Pans slide into a vacuum drying chamber at heights the user chooses. Five pieces on each side wall have to provide ten levels.
- Chamber: 419 wide between flat, upright walls, 368 deep.
- Pans: 406 wide, 362 deep, 5 kg loaded. Pushed home, a pan's middle is 187 behind the mouth.
- The pieces are stitch-welded to the walls, sit 61 apart in height and start 42 behind the mouth. All ten levels must be evenly spaced, 30.5 apart.
- A pan pushed hard against one wall must still rest safely on the other side.
- Each level bears 5 × 9.81 / 2 = 25 N a side, at up to 570 °C.
- Vacuum below 100 Pa with solvent vapours: no coating, no closed pockets, and surfaces that can be wiped. Hands reach in.
- Make 3,000 a year.

Five pieces a side for ten levels means two ledges on each. A channel with its back on the wall gives both from one blank with two bends. It is 31.5 high outside; less the 1 mm sheet, its two upper faces lie 30.5 apart, half the pitch of 61, so all ten levels are even.

The ledges reach 24 from the wall. Pan and chamber differ by 13, so a pan pushed right over still laps the far ledge by 11, and rests on the 10.7 inside its broken edge. Each rail is 250 long, from 42 to 292 behind the mouth. The pan's middle at 187 lies well inside that, and the pan can be drawn out 145 before it wants to tip.

With 25 N at its tip a ledge sees 25 × 23 / (250 × 1² / 6) = 14 MPa, little even for hot steel, so 1 mm will do.

316L stands vapours and heat bare, and is polished for wiping. The open shape has no closed pocket, and the gap behind its back stays open between the stitches; a weld all round would shut it. The ledges' free corners are rounded by 5 for hands and pans. Left square, the sheet's cut edges could still cut a hand, so all of them are broken by 0.3 before the blank is bent.

The model, in build123d:

```python
"""Shelf rail. Both legs are ledges for slide-in pans, 406 wide.

Drawn lying on its back: z runs from the wall into the chamber, y back from the rail's front end (42 behind the mouth), and x along the chamber's height."""

from build123d import *

SHEET = 1
BEND_R = 2
RAIL_H = 31.5
RAIL_LEDGE = 24
RAIL_L = 250
EDGE_BREAK = 0.3  # on cut edges that a hand meets
ACROSS = {"X": (Plane.YZ, Vector(1, 0, 0)), "Y": (Plane.XZ, Vector(0, 1, 0)), "Z": (Plane.XY, Vector(0, 0, 1))}


def prism(axis, sketch, start, end, mode=Mode.ADD):
    """Extrudes a sketch along an axis; its two coordinates are the other axes, in the order x, y, z."""
    plane, way = ACROSS[axis]
    extrude(Pos(way * start) * (plane * sketch), amount=end - start, dir=way, mode=mode)


def outline(*points):
    with BuildSketch() as s:
        with BuildLine():
            Polyline(*points, close=True)
        make_face()
    return s.sketch


def bent(points, t=SHEET, r=BEND_R):
    """Section of sheet with square bends of inside radius r. The metal lies to the left of the line through the points."""
    path = [Vector(p) for p in points]
    ways = [(b - a).normalized() for a, b in zip(path, path[1:])]
    lefts = [Vector(-w.Y, w.X) * t for w in ways]
    other = [p + a + b for p, a, b in zip(path, [Vector(), *lefts], [*lefts, Vector()])]
    with BuildSketch() as s:
        add(outline(*path, *other[::-1]))
        for k in range(1, len(path) - 1):
            outer, inner = (path[k], other[k]) if ways[k - 1].cross(ways[k]).Z > 0 else (other[k], path[k])
            fillet(s.vertices().sort_by_distance(inner)[0], r)
            fillet(s.vertices().sort_by_distance(outer)[0], r + t)
    return s.sketch


def channel(w, h, t):
    """A U on its back, w over its legs."""
    return bent([(-w / 2, h), (-w / 2, 0), (w / 2, 0), (w / 2, h)], t, t)


with BuildPart() as p:
    prism("Y", channel(RAIL_H, RAIL_LEDGE, SHEET), 0, RAIL_L)
    fillet(p.edges().filter_by(Axis.X).group_by(Axis.Z)[-1], 5)
    chamfer(p.edges().filter_by(Axis.Y).group_by(Axis.Z)[-1], EDGE_BREAK)  # from the ledges' tips it runs on round all cut edges, which join smoothly

result = p.part
```
